This body joins a robot's last two axes. Datum: the point where they cross; J6 along x, J5 along y, in mm.

- J5 bearing, 70 × 90 × 10: inner ring from y = −56 to −66. The fixed side reaches y = −53 within 52.5 of the J5 axis, lies at y = −62 or lower from there to 83, and rises to y = −53 again at 88. A ring gear clamps on with ten M4 on Ø38.
- J6 bearing, 70 × 100 × 13: from x = 51 to 64. A retainer in front needs eight M3 on Ø109.
- J6 gear, Ø66, from x = 40 to 49, with a Ø46 collar behind it in a 54 × 4 seal.
- Its pinion lies at y = −40, in an adjustable Ø18 bush from x = 19 to 39, off centre by 0.15. Mitre gears, Ø26.6, meet at (0, −40), fed by a shaft in a Ø28 bearing along y.

The J6 axis must stay open behind the gear. J5 gives 95 N m at peak. Greased, in weld spatter; 200 a year.

Two bearing seats at right angles and an off-centre bush seat must agree closely, so the body is milled from a 6061 block in four set-ups. At 200 a year that beats a casting that would need all the same cuts.

To keep the J6 axis open, a bridge from y = −52 to −22 passes beside it. It carries the Ø70 hub of J5 on its outer face and widens from 80 to 116 mm toward the J6 block. The mitre gears sit in a pocket within it. Beside that pocket and its cap seat at least 44 × 26 mm remain; even the full 95 N m would bend that with under 20 N/mm².

The block has chamfered corners and an eight-sided step in front. Its farthest corner turns at 84 mm from J5, inside the 88 mm limit. The J6 seat is 0.2 mm shallower than the bearing, so the retainer clamps it. Two M6 ports let grease in and out.

CAD program (build123d, mm):

```python
"""Wrist body."""

import math
from collections import namedtuple
from functools import cache
from build123d import *

STOCK = 3
LEAD = 0.5  # lead-in of seats and shafts
NIP, SHIM = 0.2, 0.5  # how far a bearing's ring stands proud for its retainer to clamp it, and the nominal shim pack of a gear
Metric = namedtuple("Metric", "pitch clear head sink")
M = {2.5: Metric(0.45, 2.9, 4.5, 5), 3: Metric(0.5, 3.4, 5.5, 6), 4: Metric(0.7, 4.5, 7, 8), 5: Metric(0.8, 5.5, 8.5, 10), 6: Metric(1, 6.6, 10, 11),
     8: Metric(1.25, 9, 13, 14), 10: Metric(1.5, 11, 16, 17.5), 12: Metric(1.75, 13.5, 18, 20), 16: Metric(2, 18, 24, 26)}
WAYS = {"+X": Vector(1, 0, 0), "-X": Vector(-1, 0, 0), "+Y": Vector(0, 1, 0), "-Y": Vector(0, -1, 0), "+Z": Vector(0, 0, 1), "-Z": Vector(0, 0, -1)}
MIDDLE = (0, 0)
POINT = math.tan(math.radians(20)) / 2  # length of a 140 degree drill point for each mm of diameter


def polar(r, angle, centre=MIDDLE):
    return centre[0] + r * math.cos(math.radians(angle)), centre[1] + r * math.sin(math.radians(angle))


def circle_of(count, pcd, start=0, centre=MIDDLE):
    return tuple(polar(pcd / 2, start + k * 360 / count, centre) for k in range(count))


def grid(firsts, seconds):
    return tuple((a, b) for a in firsts for b in seconds)


def both(v, centre=0):
    return centre - v, centre + v


def box_corners(a0, a1, b0, b1):
    return [(a0, b0), (a1, b0), (a1, b1), (a0, b1)]


def mirrored(half):
    """Corners on the positive side of the first axis, followed by their mirror images."""
    return [*half, *((a, -b, *r) for a, b, *r in reversed(half))]


def spot(axis, level, p):
    """The point at level along an axis; p lies on the other two axes, in the order X, Y, Z."""
    v = list(p[:2])
    v.insert("XYZ".index(axis[-1]), level)
    return Vector(v)


def seat(way, level, p=MIDDLE):
    """A place on a face, with z pointing out of it."""
    return Plane(spot(way, level, p), x_dir=WAYS["+Y" if "X" in way else "+X"], z_dir=WAYS[way]).location


def outline(axis, level, corners, r=0, inset=0):
    """A polygon across an axis, its corners (a, b) or (a, b, radius) rounded, and its sides moved in by inset."""
    points = [Vector(*c[:2]) for c in corners]
    turn = math.copysign(1, sum(p.cross(q).Z for p, q in zip(points, points[1:] + points[:1])))
    bends = []
    for k, p in enumerate(points):
        u, v = (p - points[k - 1]).normalized(), (points[(k + 1) % len(points)] - p).normalized()
        hand, cos = math.copysign(1, u.cross(v).Z), math.sqrt((1 + u.dot(v)) / 2)
        inward = Vector(-(u + v).Y, (u + v).X).normalized()
        p, radius = p + inward * (turn * inset / cos), corners[k][2] if len(corners[k]) > 2 else r
        radius = radius and max(radius - inset * turn * hand, 1)
        run = radius * math.sqrt(1 - cos ** 2) / cos
        bends.append([spot(axis, level, tuple(q)) for q in (p - u * run, p + inward * (hand * radius * (1 / cos - 1)), p + v * run)])
    edges = []
    for before, bend in zip(bends[-1:] + bends, bends):
        edges.append(Edge.make_line(before[2], bend[0]))
        if (bend[0] - bend[2]).length > 1e-6:
            edges.append(Edge.make_three_point_arc(*bend))
    return Face(Wire(edges))


def disc(axis, level, centre, d):
    return Face(Wire.make_circle(d / 2, Plane(seat("+" + axis, level, centre))))


def prism(axis, start, end, corners, r=0, mode=Mode.ADD):
    extrude(outline(axis, start, corners, r), end - start, dir=WAYS["+" + axis], mode=mode)


def boss(axis, start, end, at, d, mode=Mode.ADD):
    extrude([disc(axis, start, p, d) for p in at], end - start, dir=WAYS["+" + axis], mode=mode)


Holes = namedtuple("Holes", "way level at d depth kind blind sink cone over pitch", defaults=("drill", False, None, 0, 0, 0))
Recess = namedtuple("Recess", "way level at size depth over fit cored lead", defaults=(0, 0, False, 0, LEAD))


def tapped(way, level, at, m, depth, blind=True, pitch=0, over=0):
    """In a blind hole the tap runs one pitch further than depth, for its lead."""
    pitch = pitch or M[m].pitch
    return Holes(way, level, at, m, depth + blind * pitch, "tap", blind, over=over, pitch=pitch)


def zero_mark(way, level, at):
    """A drill point. Each joint has one on either link, and the two stand in line at its zero."""
    return Holes(way, level, [at], 3, 0.6, blind=True, over=1.5)


def faced(way, level, at, size, over=STOCK + 1):
    return Recess(way, level, at, size, 0, over)


def pilot(h):
    """Diameter and depth of the drill that goes ahead of a tap or reamer."""
    d = {"drill": h.d, "tap": round((h.d - h.pitch) * 20) / 20, "ream": round(h.d - 0.2, 1)}[h.kind]
    return d, h.depth + h.blind * {"drill": 0, "tap": 2 * h.pitch, "ream": 1}[h.kind]


def hole_section(h):
    r, (d, deep) = h.d / 2, pilot(h)
    mouth = [(r, h.over)]
    if h.sink:
        mouth = [(h.sink[0] / 2, h.over), (h.sink[0] / 2, -h.sink[1]), (r, -h.sink[1])]
    elif h.cone or h.kind == "ream":
        wide = h.cone / 2 or r + 0.3
        mouth = [(wide, 0), (r, r - wide)]
    ahead = [(d / 2, -h.depth), (d / 2, -deep)] if deep > h.depth else []
    return [(0, mouth[0][1]), *mouth, (r, -h.depth), *ahead, (0, -deep - h.blind * POINT * d)]


def machine(cuts):
    """Cuts a piece's faces, seats, pockets and holes."""
    for c in cuts.values():
        if isinstance(c, Holes):
            section, at = hole_section(c), c.at
        elif isinstance(c.size, tuple):
            out, (a, b, r) = 1 if "+" in c.way else -1, c.size
            prism(c.way[1], c.level - out * c.depth, c.level + out * c.over, box_corners(*both(a / 2, c.at[0]), *both(b / 2, c.at[1])), r, Mode.SUBTRACT)
            continue
        else:
            r, at = c.size / 2, [c.at]
            mouth = [(r + c.lead, 0), (r, -c.lead)] if c.fit and c.lead else [(r, c.over)]
            section = [(0, mouth[0][1]), *mouth, (r, -c.depth), (0, -c.depth)]
        with Locations(*(seat(c.way, c.level, p) for p in at)):
            add(Solid.revolve(outline("Y", 0, section), 360, Axis.Z), mode=Mode.SUBTRACT)


GREASE_THREAD = 6


def octagon(x0, x1, z0, z1, cut):
    return [(x0, z0 + cut), (x0 + cut, z0), (x1 - cut, z0), (x1, z0 + cut), (x1, z1 - cut), (x1 - cut, z1), (x0 + cut, z1), (x0, z1 - cut)]


FORE_INNER = -22
J5_BEARING = (70, 90, 10)
J5_FACE = -56
CROSS_BEARING = (12, 28, 8)
CROSS_BEARING_ZS = (59, 99)
MITRE_APEX, MITRE_BORE, MITRE_D, MITRE_HUB_D = 40, 10, 26.6, 16  # the apex lies so far beside the hollow axis
MITRE_BACK = 18
MITRE_WASHER = (MITRE_BORE + 0.2, MITRE_HUB_D, 1)
J6_PINION_AT = (-MITRE_APEX, 0)
NEEDLE_BEARING, NEEDLE_X = (10, 14, 10), MITRE_BACK + MITRE_WASHER[2]  # two HK1010 carry the pinion
BUSH_D, BUSH_THROW = 18, 0.15  # their eccentric bush is turned until the mesh has no play, and set there with retaining compound
BUSH_AT = (J6_PINION_AT[0], BUSH_THROW)
GEAR_FLOOR, GEAR_COLLAR_D, MITRE_CAP = NEEDLE_X + 2 * NEEDLE_BEARING[2], 46, (47, 4)
J6_INNER_SEAL = (GEAR_COLLAR_D, 54, 4)  # it runs on the gear's collar, and keeps the grease from the hollow axis
J6_RING_REAR, J6_RING_STEP, J6_RING_FRONT, BRIDGE_R, BRIDGE_OUT = 32, 54.5, 64, 40, -52
J6_BLOCK_HALF, J6_BLOCK_CHAMFER, BRIDGE_FLARE = 58, 27, 22
J6_OCTAGON = [(*p, 3) for p in octagon(*both(55), *both(55), 32)]  # the step in front of the block, and its retainer
J6_BEARING = (70, 100, 13)
J6_BEARING_X = J6_RING_FRONT - J6_BEARING[2]
J5_GEAR_PILOT, J5_SHOULDER_D, J5_GEAR_SCREWS = 1.6, 76, circle_of(10, 38)  # so deep the ring gear stands in the bearing
J5_HUB_END = J5_FACE - J5_BEARING[2] + J5_GEAR_PILOT + SHIM + 0.1
J6_GREASE, J6_GREASE_Y = grid([43], both(22)), J6_BLOCK_HALF - 6  # drain and inlet
J6_RETAINER_SCREWS = circle_of(8, 109, 22.5)
WRIST_BODY_CUTS = {
    "cross bearing": Recess("-Y", J5_HUB_END, MIDDLE, CROSS_BEARING[1], -J5_HUB_END - CROSS_BEARING_ZS[0], fit=True),
    "mitre way": Recess("-Y", -CROSS_BEARING_ZS[0], MIDDLE, MITRE_D + 0.4, 6),
    "gear screws": tapped("-Y", J5_HUB_END, J5_GEAR_SCREWS, 4, 6),
    "cap seat": Recess("+Y", FORE_INNER, MIDDLE, MITRE_CAP[0], MITRE_CAP[1], fit=True),
    "mitre room": Recess("+Y", FORE_INNER - MITRE_CAP[1], MIDDLE, (2 * NEEDLE_X, 36, 10), MITRE_APEX + MITRE_D / 2 + 0.5 + FORE_INNER - MITRE_CAP[1]),
    "bearing seat": Recess("+X", J6_RING_FRONT - NIP, MIDDLE, J6_BEARING[1], J6_BEARING[2] - NIP, fit=True),
    "bearing relief": Recess("+X", J6_BEARING_X, MIDDLE, 91, 3),
    "gear room": Recess("+X", J6_BEARING_X - 3, MIDDLE, 70, J6_BEARING_X - 3 - GEAR_FLOOR),
    "seal seat": Recess("+X", GEAR_FLOOR, MIDDLE, *J6_INNER_SEAL[1:], fit=True),
    "hollow": Recess("+X", GEAR_FLOOR - J6_INNER_SEAL[2], MIDDLE, GEAR_COLLAR_D + 0.3, GEAR_FLOOR - J6_INNER_SEAL[2] - J6_RING_REAR + 0.5),
    "pinion room": Recess("+X", J6_BEARING_X, J6_PINION_AT, BUSH_D + 1.4, J6_BEARING_X - GEAR_FLOOR),
    "bush seat": Recess("+X", GEAR_FLOOR, BUSH_AT, BUSH_D, GEAR_FLOOR - NEEDLE_X + 1, fit=True, lead=0),
    "retainer screws": tapped("+X", J6_RING_FRONT - NIP, J6_RETAINER_SCREWS, 3, 8),
    "drain seat": faced("+Y", J6_GREASE_Y, J6_GREASE[0], 15, 7),
    "inlet seat": faced("+Y", J6_GREASE_Y, J6_GREASE[1], 15, 7),
    "grease ports": tapped("+Y", J6_GREASE_Y, J6_GREASE, GREASE_THREAD, 8, over=5),
    "grease ways": Holes("+Y", J6_GREASE_Y - 8, J6_GREASE, 4, 21),
    "J5 zero mark": zero_mark("+Z", BRIDGE_R, (0, BRIDGE_OUT + 5)),
}


@cache
def wrist_body_blank():
    """The stepped block of J6 on a flaring bridge that passes beside the hollow axis, with the hub of J5 on its outer face."""
    half, flat = J6_BLOCK_HALF, J6_BLOCK_HALF - J6_BLOCK_CHAMFER
    with BuildPart() as part:
        prism("X", J6_RING_REAR, J6_RING_STEP, mirrored([(half, flat, 4), (flat, half, 4), (BRIDGE_OUT, half)]))
        prism("X", J6_RING_STEP, J6_RING_FRONT - NIP, J6_OCTAGON)
        prism("Y", BRIDGE_OUT, FORE_INNER, mirrored([(J6_RING_REAR, half), (J6_RING_REAR - BRIDGE_FLARE, BRIDGE_R, 25), (-BRIDGE_R, BRIDGE_R, BRIDGE_R - 1)]))
        boss("Y", J5_FACE, BRIDGE_OUT, [MIDDLE], J5_SHOULDER_D)
        boss("Y", J5_HUB_END, J5_FACE, [MIDDLE], J5_BEARING[0])
    return part.part


@cache
def make_wrist_body():
    with BuildPart() as part:
        add(wrist_body_blank())
        machine(WRIST_BODY_CUTS)
    return part.part


result = make_wrist_body()
```
